- A short member that ties two parallel cross members of a welded floor frame and holds up the edge of a thick tapped pad. The pads carry a gearmotor or the central column of a motion platform.
- The cross members' facing sides are 330 apart. They are 70 high, from 6 to 76 above the floor, and a plate is welded across all the tops.
- The pad is welded along one side, its top flush at 76. Two of the four have a pad on each side.
- Those two also stand on a foot plate, 100 × 30, centred 25 from mid-length.
- One of the other two has a floor anchor's foot, 20 thick, welded to its side along the last 120.
- Worst load, from an emergency stop: 25 kN up or down, taken at mid-length.
- The ends of all tubes are welded all round; the plate is stitched to the tubes. Indoor use, 80 a year.

A tube of the same height as its neighbours lets plate, pad and foot all meet flat faces. I use 70 × 50 × 4 in S235, sawn square to 330 mm so that it drops between the cross members.

With 25 kN at mid-length and no help from the foot, the stress is 25,000 × 330 / 4 / 16,000 mm³ = 129 MPa, against a yield of 235 MPa. One cut length therefore serves all four places.

Welding both ends all round seals the tube, and hot air would blow through the last of the seam. One 4 mm hole in the middle of the lower wall lets it out. On the two bearers with a foot, the foot plate covers that hole, so its weld must leave a gap.

The part in OpenSCAD (millimetres):

```openscad
// Bearer, lying along x. The origin is the middle of the tube, 41 mm above the floor.

$fn = 96;

BASE_TUBE = [50, 70, 4, 6];  // wide, high, wall, corner radius
TUBE_W = BASE_TUBE[0];
CROSS_X = [-545, -165, 215];  // cross members
BEARER_L = CROSS_X[1] - CROSS_X[0] - TUBE_W;
VENT_D = 4;  // vents of closed tubes
eps = 1;

module round_z(d, z0, z1, x = 0, y = 0) {
    translate([x, y, min(z0, z1)])
        cylinder(d = d, h = abs(z1 - z0));
}

module rounded_rectangle(wide, high, radius) {
    offset(r = radius)
        square([wide - 2 * radius, high - 2 * radius], center = true);
}

// A box section along x. Holes are [x, diameter, wall: -1 below, 1 above].
module frame_tube(section, length, holes = []) {
    wide = section[0];
    high = section[1];
    wall = section[2];
    radius = section[3];

    difference() {
        rotate([90, 0, 90])
            linear_extrude(height = length, center = true)
                difference() {
                    rounded_rectangle(wide, high, radius);
                    rounded_rectangle(wide - 2 * wall, high - 2 * wall, radius - wall);
                }
        for (hole = holes)
            round_z(hole[1], 0, hole[2] * (high / 2 + eps), hole[0]);
    }
}

BASE_VENT = [[0, VENT_D, -1]];

frame_tube(BASE_TUBE, BEARER_L, BASE_VENT);
```
